Inside a sealed camera housing, the camera hangs from the front cap, so that both come out together. This bracket joins them.

Datum: the housing's centre; y forward along the lens axis, z up.

- Front cap: inner face at y = 109, with two M3 threads at x = ±20, z = −38.
- Camera: flat sole at z = −30, with four M3 threads at x = ±15, y = 25 and 70. It weighs up to 0.75 kg, with its centre of mass at y = 45.
- Housing floor: z = −43.
- Wiper motor: occupies x from 27 mm outward, beside the camera near the cap.
- Shocks reach 3 g in any direction.
- The space is dry.
- 400 a year.

Two flat faces at right angles make this a folded strip: 2 mm 5052-H32, laser-cut, bent once with a 2 mm inside radius, and anodised.

The camera lies on the long leg, so the short leg turns down, away from the lens. It ends at z = −42.5, half a millimetre above the housing's floor. At 52 mm wide, the strip passes the wiper motor with 1 mm to spare.

At 3 g the camera weighs 22 N and acts about 63 mm behind the flange: 1.4 N m. Across the flange's two 3.4 mm holes the section is 45.2 × 2² / 6 = 30 mm³, which gives 47 MPa against a yield of about 190. Thicker sheet is not needed.

The flange's holes are drilled after folding, so that bending errors do not shift the camera's height.

The part in build123d (millimetres):

```python
"""Camera sled."""

from functools import cache
from build123d import *

Y = Vector(0, 1, 0)
Z = Vector(0, 0, 1)
SIDES = (1, -1)
CLEAR = {2.5: 2.9, 3: 3.4, 4: 4.5, 5: 5.5, 6: 6.6, 8: 9}  # ISO 273 medium
SHEET_T = 2
POD = (102, 92, 218)
SLED_Z, SLED_SCREWS, CAMERA_SCREWS = -30, [(s * 20, -38) for s in SIDES], [(s * 15, y) for s in SIDES for y in (25, 70)]
SLED_LINE = [(y - SHEET_T / 2, z - SHEET_T / 2) for y, z in ((13, SLED_Z), (POD[2] / 2, SLED_Z), (POD[2] / 2, SLED_Z - 11.5))]


def pose(at, z=Z, x=None):
    """The place at a point whose own z points along z."""
    return Location(Plane(origin=at, z_dir=z, x_dir=x))


def drilled(profile, points, along):
    """A hole of this (radius, depth) outline at each point."""
    cutter = Solid.revolve(Face(Wire.make_polygon([(r, 0, z) for r, z in [(0, 0), *profile, (0, profile[-1][1])][:len(profile) + 1 + bool(profile[-1][0])]])), 360, Axis.Z)
    add([pose(at, along) * cutter for at in points], mode=Mode.SUBTRACT)


def holes(d, depth, points, along=-Z):
    drilled([(d / 2, 0), (d / 2, depth)], points, along)


def folded(plane, line, thickness, radius, start, end):
    """Sheet bent along a line through its middle."""
    with BuildSketch(plane.offset(start)) as sketch:
        with BuildLine():
            FilletPolyline(*line, radius=radius + thickness / 2)
        trace(line_width=thickness)
    extrude(sketch.sketch, amount=end - start, dir=plane.z_dir)


@cache
def make_camera_sled():
    """In a pod's own axes: y along it, z up."""
    with BuildPart() as part:
        folded(Plane.YZ, SLED_LINE, SHEET_T, SHEET_T, -26, 26)
        holes(CLEAR[3], SHEET_T, [(*p, SLED_Z) for p in CAMERA_SCREWS])
        holes(CLEAR[3], SHEET_T, [(u, POD[2] / 2, v) for u, v in SLED_SCREWS], -Y)
    return part.part


result = make_camera_sled()
```
